A router head carries its tool changer out in front, between two equal side pieces. Design the side piece; 120 a year. Positions are y rearward from the spindle's axis and z from the head's datum height.

- Rear: the edge of a 25 thick carriage plate, centred on y = 212.5, with M8 threads at z = -140, 20, 130 and 290.
- Front: the edge of the changer's 12 thick plate, centred on z = 106, with M6 threads at y = -163 and -144.
- Chip guard: four M6 posts at y = -130 and 15, z = -280 and -140.
- On one side of the head, a junction box on M4 screws at y = -160, z = -9 and 87.
- The changer with its tools weighs about 40 kg, half on each side, centred some 330 ahead of the spindle.
- Once centred under the spindle, the changer must return to the same place after removal.
- Hands reach past the edges at service.

The load hangs in the plane of the part, so a flat plate on edge is the stiff way to carry it. I cut it from 10 mm 6061 on the laser, with one pattern for both sides.

Half the changer is 200 N, 540 ahead of the rear screws: 108 Nm. Spread over the 430 between top and bottom screws that is 250 N, little for M8. The upper front corner is cut off on a slope and a large window opened in the middle, which together takes out about 2.6 kg and leaves a band at least 45 wide all round.

Screw holes have clearance, so the changer can be centred first. Then two 6 mm dowel holes at the rear and two at the front are reamed through both pieces and fix its place. The M6 and M4 threads are in the plate. The edges of outline and window are broken 0.3 on both faces.

The part in build123d (millimetres):

```python
"""Cheek."""

from build123d import *

UP = Vector(0, 0, 1)
RIGHT = Vector(1, 0, 0)


def pair(half, middle=0):
    return (middle - half, middle + half)


def grid(xs, ys, zs=0):
    """All points with these coordinates; each is a number or a tuple."""
    xs, ys, zs = (v if isinstance(v, tuple) else (v,) for v in (xs, ys, zs))
    return [(x, y, z) for x in xs for y in ys for z in zs]


CLEAR = {3: 3.4, 4: 4.5, 5: 5.5, 6: 6.6, 8: 9, 10: 11, 12: 13.5, 16: 17.5}
BREAK = 0.3  # chamfer on cut edges that a hand meets
FIT = 0.02  # a dowel's hole is reamed this much under where it is pressed in, and over where it slips
CARRIAGE = (440, 25)
CARRIAGE_Y = 200
X_PLATE_Z = (-240, 345)
CHEEK, CHEEK_SCREWS, CHEEK_DOWELS = 10, (-140, 20, 130, 290), (-200, 240)
SHIELD_POSTS = ((-130, 15), (-280, -140))
PIVOT_Z = -170
POST_TOP = 270
RACK, RACK_Y, RACK_SCREWS, RACK_DOWELS = 12, (-185, -122), (-163, -144), (-177, -130)
RACK_Z = PIVOT_Z + POST_TOP
JUNCTION_AT = (-160, 39)
JUNCTION_HOLES = pair(48)
STAND = (Align.CENTER, Align.CENTER, Align.MIN)


def at(point, z=UP, x=None):
    return Plane(origin=point, x_dir=x, z_dir=z).location


def bosses(d, points, way, length, mode=Mode.ADD):
    with Locations(*[at(p, way) for p in points]):
        Cylinder(d / 2, length, align=STAND, mode=mode)


def holes(d, points, way, depth):
    bosses(d, points, way, depth, Mode.SUBTRACT)


def break_edges(piece, across=Axis.Z):
    """Chamfers the cut edges on both faces of a plate, or at both ends of a tube."""
    faces = piece.faces().filter_by(across).sort_by(across)
    chamfer(faces[0].edges() + faces[-1].edges(), BREAK)


def outline(corners, radius=0):
    with BuildSketch() as sketch:
        Polygon(*corners, align=None)
        if radius:
            fillet(sketch.vertices(), radius)
    return sketch.sketch


def cheek_dowels(x):
    return grid(x, CARRIAGE_Y + CARRIAGE[1] / 2, CHEEK_DOWELS) + grid(x, RACK_DOWELS, RACK_Z + RACK / 2)


back = CARRIAGE_Y + CARRIAGE[1]
corners = [(back, X_PLATE_Z[0]), (back, 325), (40, 325), (RACK_Y[0], 125), (RACK_Y[0], -300), (110, -300)]
window = [(-140, -105), (150, -105), (150, 170), (-20, 170), (-140, 60)]
with BuildPart() as piece:
    extrude(Plane.YZ * outline(corners, 15), CHEEK)
    extrude(Plane.YZ * outline(window, 20), CHEEK, mode=Mode.SUBTRACT)
    break_edges(piece, Axis.X)
    holes(CLEAR[8], grid(0, back - CARRIAGE[1] / 2, CHEEK_SCREWS), RIGHT, CHEEK)
    holes(CLEAR[6], grid(0, RACK_SCREWS, RACK_Z + RACK / 2), RIGHT, CHEEK)
    holes(6, grid(0, *SHIELD_POSTS), RIGHT, CHEEK)
    holes(4, grid(0, JUNCTION_AT[0], pair(JUNCTION_HOLES[1], JUNCTION_AT[1])), RIGHT, CHEEK)
    holes(6 + FIT, cheek_dowels(0), RIGHT, CHEEK)

result = piece.part
```
